A cover is wanted for the head of a dispensing robot: front and sides, against drips and fingers. Datum: front face of the head's back plate, mid-width, lower edge, y to the rear.

The back plate is 85 wide, y 0 to 19.5, with M3 threads in its sides at y 8.5, z 26.5 and 207. The tool slide in front reaches y -57.5 and is 75 wide over its screws. Tool holders rise in front of y -71. The motor and its brake reach back to y 83.5 and up to z 252. The bridge's beam begins at y 21 and passes below z 121, with a cable chain on top of it; a plate at z 160 closes the overhang from below.

A separate lid, welded on, brings the top, the rear wall and the left side behind y 18. The cover must lift off upwards for service. It bears only its own weight. 400 a year.

What this asks for is a light skin that slips over the back plate, so I bend one channel from 1.21 mm DC01. Outside it is 88 mm wide. Less two walls and two coats of 0.07 mm powder, 0.44 mm of play remains over the plate.

The front stands at y -63, which leaves 4.3 mm to the slide behind it and 8 to the tool holders. The height of 256 mm clears the motor at its highest setting.

Below z 160 both sides end at y 18, 3 mm short of the beam, so the head can run along it. Above that, the right side reaches back to y 93, past the brake. The left one stops at y 18 all the way up, where the lid's own cheek is welded on.

The blank is laser-cut, the short leg is bent first, and the bends are 5 mm outside. Powder goes on after welding. Four side screws hold it.

CAD program (CadQuery, mm):

```python
"""Head cover."""

import cadquery as cq

CLEARANCE = {3: 3.4, 4: 4.5, 5: 5.5, 6: 6.6}

HOOD_W, HOOD_H, HOOD_FRONT, HOOD_BACK, HOOD_REACH, HOOD_STEP, HOOD_T, HOOD_R = 88, 256, -63, 18, 93, 160, 1.21, 5
HOOD_SCREWS = [(8.5, z) for z in (26.5, 207)]


def block(x0, x1, y0, y1, z0, z1):
    return (
        cq.Workplane("XY", origin=(x0, y0, z0))
        .box(x1 - x0, y1 - y0, z1 - z0, centered=False)
    )


x, y = HOOD_W / 2 - HOOD_T, HOOD_FRONT + HOOD_T
room = block(-x, x, y, HOOD_REACH, 0, HOOD_H).edges("|Z and <Y").fillet(HOOD_R - HOOD_T)
screws = (
    cq.Workplane("YZ")
    .pushPoints(HOOD_SCREWS)
    .circle(CLEARANCE[3] / 2)
    .extrude(HOOD_W, both=True)
)

cover = (
    block(-HOOD_W / 2, HOOD_W / 2, HOOD_FRONT, HOOD_REACH, 0, HOOD_H)
    .edges("|Z and <Y")
    .fillet(HOOD_R)
    .cut(room)
    .cut(block(0, HOOD_W, HOOD_BACK, HOOD_REACH, 0, HOOD_STEP))
    .cut(block(-HOOD_W, 0, HOOD_BACK, HOOD_REACH, 0, HOOD_H))  # the left cheek is folded from the lid and welded on
    .cut(screws)
)

result = cover
```
